- Guards the needle of an insulin syringe and keeps it sterile until use; weak hands twist and pull it off.
- Datum: the barrel's shoulder, 6.1 mm across, facing the needle.
- Rigid seat on the barrel: 4.3 mm diameter up to 0.85 mm, then 4.1 mm up to 2 mm, both ±0.05 mm.
- Four guide ribs beyond it, 3.95 mm across, reach 5.25 mm and narrow by 0.6° a side.
- Needle point: 18.5 mm out, on the axis.
- The seat has two gas grooves half a turn apart, one in each diameter. The one in the 4.3 mm diameter runs on across the shoulder, 0.1 mm deep, so it stays open under the cap's mouth. The cap must link them, since ethylene oxide has to get in under vacuum.
- The travel case leaves 40 mm ahead of the shoulder, in a 22 × 15 mm slot.
- Colour code: orange.
- Tooling holds ±0.05 mm; 50 million a year.

A cap that holds by stretch alone wants a soft plastic, so this is orange low-density polyethylene, injection moulded. Its mouth is 4.15 mm, then 3.95 mm, which is 0.15 mm under the seat on both steps. At the limits 0.05 to 0.25 mm remains, so it always starts tight.

The cap's step lies about 1.15 mm in, against 0.85 mm on the seat. The ring left between them joins the two grooves, and the gas must travel half a turn.

At 24.7 mm long with a 1 mm end, it stays 5.2 mm clear of the point. Beyond the seat the hollow narrows by 0.6° a side, matching the guide ribs.

Outside, it tapers to 6 mm at the mouth. A rim of 8 mm at the closed end gives the fingers something to pull on, and 16 flutes, 0.1 mm deep, help the twist. They run out at the mouth, so everything draws straight from the mould.

The model, in FreeCAD:

```python
"""Needle cap, mouth up. Heights are from its closed end; the mouth, at 24.7 mm, seats on the barrel's shoulder."""

from math import radians, sin, tan
import FreeCAD as App
import Part
from FreeCAD import Vector

DRAFT = 0.6
SLOPE = tan(radians(DRAFT))
BLEND = 0.25  # height of the lead-in and of the sloped step
NOSE_BAND = 2
GAS_W = 0.3
GAS_DEPTH = 0.1
NOSE_D = 4.3
GRIP = 0.15  # interference that holds and seals the cap
CAP_END_T, CAP_CORNER_R = 1, 0.4
RIM_R, FLARE_W, FLARE_LENGTH, FLARE_R = 0.4, 0.35, 1, 3
NEEDLE_CAP_LENGTH, NEEDLE_CAP_D, NEEDLE_RIM_D, NEEDLE_RIM_T = 24.7, 6, 8, 1.2
FLUTE_R, FLUTE_DEPTH = 0.5, 0.1  # the grip ribs stand between flutes
NEEDLE_FLUTES, NEEDLE_FLUTE_LENGTH = 16, 14.3


def revolved(outline):
    """Solid turned about Z from a closed half section, given as radius, height and fillet radius of each corner."""
    points = [Vector(r, 0, z) for r, z, _ in outline]
    edges = []
    start = points[0]
    for i in range(1, len(points) - 1):
        corner, fillet_r = points[i], outline[i][2]
        if fillet_r:
            back = (points[i - 1] - corner).normalize()
            ahead = (points[i + 1] - corner).normalize()
            half_angle = back.getAngle(ahead) / 2
            setback = fillet_r / tan(half_angle)
            arc_start, arc_end = corner + back * setback, corner + ahead * setback
            arc_middle = corner + (back + ahead).normalize() * (fillet_r / sin(half_angle) - fillet_r)
            edges.append(Part.LineSegment(start, arc_start).toShape())
            edges.append(Part.Arc(arc_start, arc_middle, arc_end).toShape())
            start = arc_end
        else:
            edges.append(Part.LineSegment(start, corner).toShape())
            start = corner
    edges.append(Part.LineSegment(start, points[-1]).toShape())
    return Part.Face(Part.Wire(edges)).revolve(Vector(0, 0, 0), Vector(0, 0, 1), 360)


def band_outline(band_d, band_length):
    """Radius and height of a band's corners, from the face that its cap seats on; it steps in by the depth of the gas way."""
    r, step = band_d / 2, (band_length - GAS_W) / 2
    return [(r, 0), (r, step), (r - GAS_DEPTH, step), (r - GAS_DEPTH, band_length)]


def cap_outside(length, mouth_d, rim_d, rim_t):
    """Outside of a cap: a rim at the closed end, and a body that narrows toward the mouth."""
    flare_z = rim_t + FLARE_LENGTH
    flare_r = mouth_d / 2 + SLOPE * (length - flare_z)
    return revolved([
        (0, 0, 0),
        (rim_d / 2, 0, RIM_R),
        (rim_d / 2, rim_t, RIM_R),
        (flare_r + FLARE_W, rim_t, 0),
        (flare_r, flare_z, FLARE_R),
        (mouth_d / 2, length, 0),
        (0, length, 0),
        (0, 0, 0),
    ])


def cap_hollow(length, band_d, band_length):
    """A cap's hollow: a lead-in, a band that grips and seals, and draft beyond it.

    Its sloped step stands off the barrel's, and the ring between the two joins the gas grooves.
    """
    _, (r, step), (inner_r, _), _ = band_outline(band_d - GRIP, band_length)
    band_z, step_z = length - band_length, length - step - GAS_W
    return revolved([
        (0, CAP_END_T, 0),
        (inner_r - SLOPE * (band_z - CAP_END_T), CAP_END_T, CAP_CORNER_R),
        (inner_r, band_z, 0),
        (inner_r, step_z - BLEND / 2, 0),
        (r, step_z + BLEND / 2, 0),
        (r, length - BLEND, 0),
        (r + GRIP, length, 0),
        (0, length, 0),
        (0, CAP_END_T, 0),
    ])


def grip_flutes(length, mouth_d, count, flute_length):
    """The grip flutes: they follow the draft and run out at the mouth, so they draw from the mould."""
    flute = Part.makeCylinder(FLUTE_R, 2 * flute_length, Vector(0, 0, -flute_length))
    flute.Placement = App.Placement(
        Vector(mouth_d / 2 - FLUTE_DEPTH + FLUTE_R, 0, length),
        App.Rotation(Vector(0, 1, 0), -DRAFT),
    )
    return [flute.rotated(Vector(0, 0, 0), Vector(0, 0, 1), i * 360 / count) for i in range(count)]


outside = cap_outside(NEEDLE_CAP_LENGTH, NEEDLE_CAP_D, NEEDLE_RIM_D, NEEDLE_RIM_T)
hollow = cap_hollow(NEEDLE_CAP_LENGTH, NOSE_D, NOSE_BAND)

cap = outside.cut(hollow)
cap = cap.cut(grip_flutes(NEEDLE_CAP_LENGTH, NEEDLE_CAP_D, NEEDLE_FLUTES, NEEDLE_FLUTE_LENGTH))

result = cap
Part.show(result)
```
